A shoulder motor of a hired-out robot stands out sideways from the arm. This part protects the motor and its plugs from knocks and dust, and must come off quickly for service.

- Seat: a flat flange face with an 84 mm bore, taken as datum.
- Four M4 screws on a 92 mm circle, at 45° to the lead side, pass through that flange into the motor behind it and so clamp the flange as well.
- The motor, its leads and its plugs fill a circle 71.5 mm across.
- The motor runs on 230 V and its case is earthed. The flange's face is bare metal and passes the earth on to the cover, and the cover passes it on to the cap.
- A screwed cap closes the outer end: male thread M73 × 1, 5 mm long, with a 76 mm shoulder that seats 98 mm from the datum.
- Dry halls, frequent transport.
- 200 a year.

A round sleeve with a flange at one end and a thread at the other is lathe work. I turn it from 6061-T6 tube and anodise it, with the flange's seat, the thread and the end face under the cap masked. The coat insulates, and without bare joints a damaged 230 V lead could make the cover or the cap live.

The motor's plugs set the bore: 72 mm leaves 0.25 mm all round a 71.5 mm circle. The outside is 76 mm, flush with the cap, so the wall is 2 mm, and 1.5 mm outside the M73 thread. Bore and thread are cut in one chucking.

The flange is 103 mm across and 6 mm thick, since its four screws also clamp the part beneath it. A spigot 3 mm long, 0.05 mm smaller than the 84 mm bore, centres the cover before any screw goes in. The mouth has a 4 mm chamfer inside, which keeps a sharp edge away from the leads as the cover slides over them.

The part in build123d (millimetres):

```python
"""Drive cover. The datum, the face it seats on, lies at z = 104; the cap's end is up, at z = 202."""

import math
from build123d import *

def polar(radius, angle, start=(0, 0)):
    return (start[0] + radius * math.cos(math.radians(angle)), start[1] + radius * math.sin(math.radians(angle)))


def ring(circle, count, first=0):
    return [polar(circle / 2, first + k * 360 / count) for k in range(count)]


RUN = 0.05
LEAD = -0.5
CLEAR = {3: 3.4, 4: 4.5, 5: 5.5, 6: 6.6, 8: 9}
FLANGE_END = 104
FLANGE_BORE = 84
COVER_SCREWS = ring(92, 4, 45)
COVER_D, COVER_BORE, COVER_FLANGE, COVER_FLANGE_T, COVER_END, CAP_THREAD = 76, 72, 103, 6, 202, 73


class Profile(BaseSketchObject):
    """A closed outline through corners (x, y), (x, y, radius) or (x, y, -chamfer)."""

    def __init__(self, *corners, mode=Mode.ADD):
        super().__init__(Profile.face(corners), mode=mode)

    @staticmethod
    def face(corners):
        points, turns = [Vector(c[:2]) for c in corners], []
        for k, (p, corner) in enumerate(zip(points, corners)):
            back, on = (points[k - 1] - p).normalized(), (points[(k + 1) % len(points)] - p).normalized()
            size, half = (*corner, 0)[2], math.radians(back.get_angle(on)) / 2
            run = size / math.tan(half) if size > 0 else -size
            turns.append((p + back * run, size > 0 and p + (back + on).normalized() * (size / math.sin(half) - size), p + on * run))
        edges = []
        for (start, middle, end), (after, _, _) in zip(turns, turns[1:] + turns[:1]):
            if (end - start).length > 1e-6:
                edges.append(Edge.make_three_point_arc(start, middle, end) if middle else Edge.make_line(start, end))
            if (after - end).length > 1e-6:
                edges.append(Edge.make_line(end, after))
        face = Face(Wire(edges))
        return face if face.normal_at().Z > 0 else -face


class Bore(BasePartObject):
    """A hole down from the work face, in steps of (diameter, depth reached), with a lead-in chamfer or the point of its drill."""

    def __init__(self, *steps, lead=0, point=False, above=0, mode=Mode.SUBTRACT):
        corners, top = [(0, above)], above
        for d, depth in steps:
            corners += [(d / 2, top), (d / 2, -depth)]
            top = -depth
        if lead:
            corners[1:2] = [(steps[0][0] / 2 - lead, 0), (steps[0][0] / 2, lead)]
        corners.append((0, top - point * steps[-1][0] / 2 / math.tan(math.radians(59))))
        super().__init__(Solid.revolve(Profile.face(corners).rotate(Axis.X, 90), 360, Axis.Z), mode=mode)


def top(z, points):
    """Places on a face that looks up."""
    return [Pos(*p, z) for p in points]


def on(body, frames, places=(Pos(),)):
    """Copies on a body (or on one body for each frame): every place in every frame."""
    frames = frames if isinstance(frames, list) else [frames]
    bodies = body if isinstance(body, list) else [body] * len(frames)
    return [(b, frame * place) for b, frame in zip(bodies, frames) for place in places]


spigot, face, r = (FLANGE_BORE - RUN) / 2, FLANGE_END + COVER_FLANGE_T, COVER_D / 2
with BuildPart() as cover:
    with BuildSketch(Plane.XZ):
        Profile((COVER_BORE / 2, FLANGE_END - 3, -4), (spigot, FLANGE_END - 3, LEAD), (spigot, FLANGE_END), (COVER_FLANGE / 2, FLANGE_END), (COVER_FLANGE / 2, face, -0.8), (r, face, 1),
                (r, COVER_END), (CAP_THREAD / 2, COVER_END), (CAP_THREAD / 2, COVER_END - 9), (COVER_BORE / 2, COVER_END - 9))
    revolve(axis=Axis.Z)
    with Locations(top(face, COVER_SCREWS)):
        Bore((CLEAR[4], COVER_FLANGE_T))

result = cover.part
```
